Forty of these gears a year drive the wheels of small laboratory robots, two in each. The gear meshes with a brass pinion of 24 teeth, module 0.8 and 20° pressure angle, 21.6 mm away, and must turn at four fifths of its speed, up to 120 rpm. From the gear's inner end face, the pinion's teeth lie between 5.5 and 10 mm. The axle is 4.98 mm across, with a flat 0.5 mm deep and 6 mm long, centred 2.75 mm from that face. The closed case leaves a radius of 13.4 mm and a length of 10.5 mm. A stalled motor puts 0.29 N m on the axle, and the gear must come off again for repair.

Four fifths of the pinion's speed means 30 teeth, a 24 mm pitch circle and 25.6 mm over the tips, which clears the case by 0.6 mm.

At stall the teeth carry 0.29 N m / 12 mm = 24 N. Over 4.5 mm of face that bends the tooth roots with about 19 MPa (24 / (4.5 × 0.8 × 0.36)), which acetal stands. It also runs quietly on brass. The blank is turned from rod and the teeth are hobbed, so a workshop needs no mould for 40 gears.

A hub 5.5 mm long sits over the axle's flat and takes an M3 set screw. Threads in plastic are weak, so the hub is 20 mm across, just inside the tooth roots, and gives the screw 7.5 mm of thread. The bore has a lead-in at its hub end.

The part in build123d (millimetres):

```python
"""Wheel gear."""

import math
from build123d import *

LEAD = 0.4  # lead-in and edge break
MODULE = 0.8
GEAR_TEETH = 30
PRESSURE_ANGLE = 20
BACKLASH = 0.08
GEAR_HUB_D = 20
GEAR_HUB_L = 5.5
GEAR_FACE = 4.5
AXLE_D = 5
BASE = (Align.CENTER, Align.CENTER, Align.MIN)
CUT = Mode.SUBTRACT


def polar(r, angle):
    return r * math.cos(math.radians(angle)), r * math.sin(math.radians(angle))


def ends(part, which):
    """The edges of the lowest (0) or highest (-1) faces."""
    return part.edges().group_by(Axis.Z)[which]


def spur_outline(teeth):
    """Involute teeth, the first on the X axis."""
    pitch_r = MODULE * teeth / 2
    base_r, root_r, tip_r = pitch_r * math.cos(math.radians(PRESSURE_ANGLE)), pitch_r - 1.25 * MODULE, pitch_r + MODULE

    def half_angle(r):
        involute = [math.tan(a) - a for a in (math.acos(base_r / pitch_r), math.acos(base_r / r))]
        return math.degrees((math.pi * MODULE / 2 - BACKLASH) / (2 * pitch_r) + involute[0] - involute[1])

    flank = [(r, half_angle(r)) for r in (base_r, pitch_r, tip_r)]
    step, foot = 360 / teeth, flank[0][1]
    with BuildSketch() as outline:
        with BuildLine():
            for middle in (k * step for k in range(teeth)):
                for way in (-1, 1):
                    Line(polar(root_r, middle + way * foot), polar(base_r, middle + way * foot))
                    ThreePointArc(*[polar(r, middle + way * a) for r, a in flank])
                CenterArc((0, 0), tip_r, middle - flank[2][1], 2 * flank[2][1])
                CenterArc((0, 0), root_r, middle + foot, step - 2 * foot)
        make_face()
    return outline.sketch


teeth = GEAR_TEETH
bore = AXLE_D
hub_d = GEAR_HUB_D

with BuildPart() as gear:
    Cylinder(hub_d / 2, GEAR_HUB_L, align=BASE)
    chamfer(ends(gear, 0), LEAD)
    extrude(spur_outline(teeth).moved(Pos(0, 0, GEAR_HUB_L)), GEAR_FACE, dir=(0, 0, 1))
    with Locations(Rot(180, 0, 0)):
        CounterSinkHole(bore / 2, bore / 2 + LEAD, GEAR_HUB_L + GEAR_FACE, 90)
    with Locations(Pos(0, 0, GEAR_HUB_L / 2) * Rot(0, 90, 0)):
        Cylinder(1.5, hub_d, align=BASE, mode=CUT)

result = gear.part
```
